A rotating brush sweeps dirt from the skirting into a robot cleaner's path.

- Datum: the floor, on the axis of the vertical drive shaft.
- The shaft ends in a 4.6 mm square from z 9.6 down to z 6.6, with a central hole for a 2.2 mm screw from below; the screw's head is 4.2 mm across and 1.8 mm high.
- The robot's underside is at z 10.
- Bristles must sweep the floor out to a radius of 78 mm. Bought nylon tufts are available, 44 mm long and 2.8 x 1.4 mm at the root.
- Turns at 200 rpm; a jam puts 0.15 N m on the shaft.
- It strikes chair legs and skirting all day, and owners replace it with one screwdriver.
- 200,000 a year, without spares.

What strikes the furniture must give way, so hub and arms are soft TPU, moulded straight over three nylon tufts. This grips 8 mm of each tuft without glue.

The arms end at a 42 mm radius, and only bristles reach on to 78 mm. Each arm is 4.8 mm wide and 3.2 mm thick. It droops by 8.5 degrees, which brings the tufts down to the floor while the hub stays up under the robot.

The hub is 24 mm across and its top stands 0.4 mm clear of the underside. A square socket with 0.03 mm of room a side takes the drive. At 0.15 N m its faces bear about 3 × 150 / (4.6² × 3) = 7 MPa. The screw clamps a 1.8 mm floor, and its head sits 0.4 mm inside the hub, off the ground.

Soft TPU of about 85 Shore A already strains by a fifth under some 3 MPa, less than half of those 7 MPa, so in a jam the square would round out a socket of TPU and slip. The socket and the screw's floor are therefore in a hard ABS bush, 12 mm square and 4.8 mm high, which yields only at some 40 MPa. It is laid in the mould with the tufts, and the TPU is moulded round it and bonds to it. Like the tufts, it is a piece of its own: the program ends in the TPU, with room for the bush, and make_drive_bush draws the bush. Its corners are rounded by 1 mm, so that they don't cut the TPU. On the 10 mm flats between them the same torque bears only 3 × 150 / (10² × 4.8) = 0.94 MPa. Beside these flats the TPU is up to 6 mm thick, so it cools slowly and may sink a little at the hub's top, where that does no harm.

CAD program (CadQuery, mm):

```python
"""Side brush."""

import math
import cadquery as cq

DRAFT = 0.6  # degrees
GROUND_Z = 10

SIDE_SHAFT_END = 6.6
BRUSH_ARM, TUFT_ROOT, TUFT_KNEE = 42, (34, 4.4), (58, 0.8)  # the arms end; the bristles start and meet the floor (radius, height)
TUFT_DROOP = math.degrees(math.atan2(TUFT_ROOT[1] - TUFT_KNEE[1], TUFT_KNEE[0] - TUFT_ROOT[0]))  # free, the tips would stand 3 mm lower: the floor bends them up


def make_bristle_tuft():
    """The held end of a tuft, which runs out past the end of its arm."""
    held = BRUSH_ARM - TUFT_ROOT[0] + 1
    droop = math.radians(TUFT_DROOP)
    plane = cq.Plane(
        origin=(TUFT_ROOT[0], 0, TUFT_ROOT[1]),
        xDir=(0, 1, 0),
        normal=(math.cos(droop), 0, -math.sin(droop)),
    )
    return cq.Workplane(plane).rect(2.8, 1.4).extrude(held)


def brush_arm(low, high):
    """An arm that droops toward the floor, between two heights at the bristles' root."""
    fall = math.tan(math.radians(TUFT_DROOP))

    def z(r, lift):
        return TUFT_ROOT[1] + (TUFT_ROOT[0] - r) * fall + lift

    return (
        cq.Workplane("XZ")
        .polyline([(11, z(11, low)), (BRUSH_ARM, z(BRUSH_ARM, low)), (BRUSH_ARM, z(BRUSH_ARM, high)), (11, z(11, high))])
        .close()
        .extrude(2.4, both=True)
    )


BUSH_W, BUSH_FOOT = 12, SIDE_SHAFT_END - 1.8  # hard bush in the hub: its width, and the underside of its floor, where the screw's head bears


def bush_block():
    """Outside of the bush, and the room that it takes in the TPU."""
    section = cq.Sketch().rect(BUSH_W, BUSH_W).vertices().fillet(1)
    return (
        cq.Workplane("XY", origin=(0, 0, BUSH_FOOT))
        .placeSketch(section)
        .extrude(GROUND_Z - 0.4 - BUSH_FOOT, taper=DRAFT)
    )


def make_side_brush():
    top = GROUND_Z - 0.4
    brush = (
        cq.Workplane("XZ")
        .polyline([(0, 2.6), (7, 2.6), (12, 3.6), (12, top - 1), (11, top), (0, top)])
        .close()
        .revolve(360, (0, 0), (0, 1))
    )
    arm = brush_arm(-1.6, 1.6)
    for k in range(3):
        brush = brush.union(arm.rotate((0, 0, 0), (0, 0, 1), 120 * k))

    brush = brush.cut(bush_block())
    # way for the screw's head, up to the bush
    brush = brush.cut(cq.Workplane("XY", origin=(0, 0, 2.6)).circle(5 / 2).extrude(top - 2.6))

    tuft = make_bristle_tuft()
    for k in range(3):
        brush = brush.cut(tuft.rotate((0, 0, 0), (0, 0, 1), 120 * k))
    return brush


result = make_side_brush()  # the TPU
```
